Design the sliding end stop for the robot's swing, which needs slightly more than a full circle. A dog on the turret pushes the stop sideways along the base's rear wall until it can go no further.

The datum is the midpoint between two fixed steel bushes, 180 mm apart on a level line. Each is Ø32 and gives 26 mm between the wall and a Ø44 head. The stop slides on them 61 mm each way. The dog's flank strikes 78 mm above the line, from either side, onto bought pads: Ø22, 10 mm thick, on M6 × 8 studs. The pads' faces stand 54 mm apart. A connector panel begins 34 mm below the line.

The drive pushes with 4,900 N m at a radius of 259 mm, and the stop must survive that. A runaway brings about 1.9 kJ; the stop may then be spoilt, but must not let go. 150 a year.

The drive's push is 4,900 ÷ 0.259 = 18.9 kN. The stop should carry that elastically and absorb a runaway by bending, which calls for strong but ductile plate: S355, 25 mm thick, laser cut and zinc plated. It has 0.5 mm of play on each side between wall and bush heads.

The bar is 384 × 64 mm, with two slots 154 mm long and 33 mm high: 154 − 32 leaves 61 mm of travel each way. A tab rises from its middle, 46 mm wide at the root and 34 mm at the pads; at the root the push has a lever of 46 mm and gives 99 MPa.

The weak spot is the 15.5 mm high strips beside the slots. The push tips the stop with 18.9 × 78 ÷ 180 = 8.2 kN at each bush and bends those strips to about 250 MPa. The pull along them adds about 40 MPa, which makes 290 MPa. S235 of this thickness yields at 225 MPa: the strips would be about 65 MPa over yield and take a set. S355 yields at 345 MPa, so the stop carries peak torque elastically, with about 55 MPa to spare. In a runaway the strips give first. Peak torque and runaway both need a test.

The part in CadQuery (millimetres):

```python
"""Swing stop. The origin lies on the swing axis at the base's sole, with x forward and z up. The brief's datum is at (-246, 0, 156), on the base's rear wall."""

import math
import cadquery as cq

PITCH = {6: 1}
TAP_DRILL = {6: 5}

BASE_BACK = -246
SWING_STOP_T = 25  # S355 plate: in S235 the strips beside the slots would yield under the drive's peak torque
SWING_STOP_PLAY = 0.5
SWING_STOP_TRAVEL = 61
TAB_ROOT = 46
TAB_W = 34
STOP_PAD_Z = 234
STOP_BUSH_D = 32
STOP_BUSH_L = SWING_STOP_T + 2 * SWING_STOP_PLAY
SWING_STOP_SCREWS = ((-90, 0), (90, 0))
SWING_STOP = [(192, -32), (192, 32), (TAB_ROOT / 2, 32), (TAB_W / 2, 64), (TAB_W / 2, 90)]  # half of it, from the middle of its slots


def tapped_hole(d, depth, tip=140):
    """A blind tapped hole's solid, down along -y from the origin. d is the thread; tip: the drill's angle."""
    r, core = d / 2, TAP_DRILL[d] / 2
    drilled = depth + 3 * PITCH[d]
    point = core / math.tan(math.radians(tip / 2))
    return (
        cq.Workplane("XY")
        .polyline([(0, 0), (r, 0), (r, -depth), (core, -depth), (core, -drilled), (0, -drilled - point)])
        .close()
        .revolve(360, (0, 0), (0, 1))
    )


face = cq.Workplane("YZ", origin=(BASE_BACK - SWING_STOP_PLAY, 0, 156))
stop = (
    face.polyline([*SWING_STOP, *((-y, z) for y, z in SWING_STOP[::-1])])
    .close()
    .extrude(-SWING_STOP_T)
    .edges("|X")
    .fillet(4)
)
slots = (
    face.pushPoints(SWING_STOP_SCREWS)
    .slot2D(2 * SWING_STOP_TRAVEL + STOP_BUSH_D, STOP_BUSH_D + 2 * SWING_STOP_PLAY)
    .extrude(-SWING_STOP_T)
)
pad_hole = tapped_hole(6, 10).translate((BASE_BACK - STOP_BUSH_L / 2, TAB_W / 2, STOP_PAD_Z))

result = stop.cut(slots).cut(pad_hole).cut(pad_hole.mirror("XZ"))
```
